When the battery of a spraying quadcopter drops into place, its flat metal flange comes to rest 1.5 mm above the floor of a plastic well, out of which the aircraft's battery socket stands. Water in the well must not reach the contacts or run down beside the socket, which is 31 by 76 mm with 4 mm corners; the flange's opening is 1 mm larger all round, and the well's floor extends at least 9 mm beyond the socket. The battery is changed many times a day and only its own 145 N press it down, so the sealing part, 400 a year, must yield easily and stay in the well.

A rubber ring would ask for more force than the battery's weight can spare, so the seal is closed-cell EPDM sponge, which yields softly and does not soak up water. It is a flat ring, cut on a steel-rule die from self-adhesive sheet; the adhesive keeps it in the well when the battery leaves.

The sheet is 2 mm thick and the gap 1.5, so it is squeezed by a quarter. That is enough to close over small unevenness and little enough for the sponge to recover between changes.

The opening is 0.3 mm smaller than the socket on every side, so the ring hugs it and stops water there. Outside it reaches 6 mm beyond the socket. The flange begins 1 mm out, which leaves a sealing band 5 mm wide. The outer corners have 10 mm radii, so the band keeps its width round them.

CAD program (FreeCAD, mm):

```python
"""Socket seal. Lies in the well and hugs the socket; the battery's flange squeezes it."""

import FreeCAD as App
import Part
from FreeCAD import Vector

SOCKET_SPAN = (-14, 17)
SOCKET_W = 76
SOCKET_SEAL_T = 2


def socket_outline(height, grow=0.0):
    block = Part.makeBox(
        SOCKET_SPAN[1] - SOCKET_SPAN[0] + 2 * grow,
        SOCKET_W + 2 * grow,
        height,
        Vector(SOCKET_SPAN[0] - grow, -SOCKET_W / 2 - grow, 0),
    )
    corners = [e for e in block.Edges if abs(e.CenterOfMass.z - height / 2) < 1e-6]
    return block.makeFillet(4 + grow, corners)


seal = socket_outline(SOCKET_SEAL_T, 6).cut(socket_outline(SOCKET_SEAL_T, -0.3))

result = seal
Part.show(result)
```
